A reducer in a robot's wrist is open at its outer end, and needs closing. Heights are counted outwards from the outer face of the reducer's flange.

- Flange Ø159, with sixteen M6 screws on Ø148. They also hold the reducer, and pass through this part.
- Pilot Ø124, 12 mm high, with an O-ring at 6 mm.
- Turning parts inside, up to Ø104, reach 14 mm.
- The input shaft ends in a 6001 bearing (28 outside, 8 wide) from 16 to 24 mm, tight on the shaft. This part must support it sideways without pressing on it endways.
- The room is filled with grease and vented from outside, through M10 × 1 plugs.
- Dust and splashes outside; 300 a year.

The part is round, carries little load and sits on a wrist where weight counts. So it is turned from 6061-T6 bar, with the holes drilled in a jig. At 300 a year a casting would still need the same turning.

A Ø124 bore, 16 mm deep, slides over the pilot and its O-ring and clears the turning parts by 2 mm. In its floor is a Ø28 seat, 9 mm deep for a bearing of 8. That 1 mm of end room lets the bearing float, so the cover's screws can't clamp the input shaft between its two bearings. A 3 mm wall closes the seat.

The flange is Ø166 and 10 mm thick. Above it the body narrows to Ø134, which leaves 2 mm beside the screw heads, and ends in a cone.

Two M10 × 1 ports stand opposite each other on Ø80, where the end wall is 12 mm thick: one fills, the other vents.

The part in FreeCAD (millimetres):

```python
"""Pitch cover. z points outwards; the outer face of the reducer's flange, from which the heights above are counted, is at z = 86."""

import math
import FreeCAD as App
import Part
from FreeCAD import Vector


def ring(circle, count, start=0):
    return [polar(circle / 2, start + 360 * k / count) for k in range(count)]


def polar(radius, angle):
    return radius * math.cos(math.radians(angle)), radius * math.sin(math.radians(angle))


PORT = dict(d=10, pitch=1)  # grease ports, M10 x 1
COVER_PILOT = 124
PITCH_CASE_CIRCLE = 148
INPUT_BEARINGS = (42, 102)  # where the input shaft's two bearings begin: one inside the reducer, one in this cover
EDGE = 1  # chamfer of the square outside corners

pilot = COVER_PILOT / 2
seat = INPUT_BEARINGS[1]

# the input shaft's outer bearing floats in it
PITCH_COVER = [
    (pilot + EDGE, 86), (83 - EDGE, 86), (83, 86 + EDGE),
    (83, 96 - EDGE), (83 - EDGE, 96),
    (67, 96), (67, 106), (58, 114),
    (0, 114), (0, 111),
    (14, 111), (14, seat + EDGE), (14 + EDGE, seat),
    (pilot, seat), (pilot, 86 + EDGE),
]


def spin(points):
    """Revolves a half section (radius, z) about the z axis."""
    corners = [Vector(r, 0, z) for r, z in points]
    face = Part.Face(Part.makePolygon(corners + corners[:1]))
    return face.revolve(Vector(0, 0, 0), Vector(0, 0, 1), 360)


def drill(spots, d, bottom, top):
    """Cutters for plain or tapped holes, running 1 mm past both faces."""
    return [Part.makeCylinder(d / 2, top - bottom + 2, Vector(x, y, bottom - 1)) for x, y in spots]


PITCH_COVER_HOLES = drill(ring(PITCH_CASE_CIRCLE, 16, 11.25), 6.6, 86, 96)
PITCH_COVER_PORTS = drill(ring(80, 2, 90), PORT["d"], seat, 114)

cover = spin(PITCH_COVER).cut(PITCH_COVER_HOLES + PITCH_COVER_PORTS)

result = cover
Part.show(result)
```
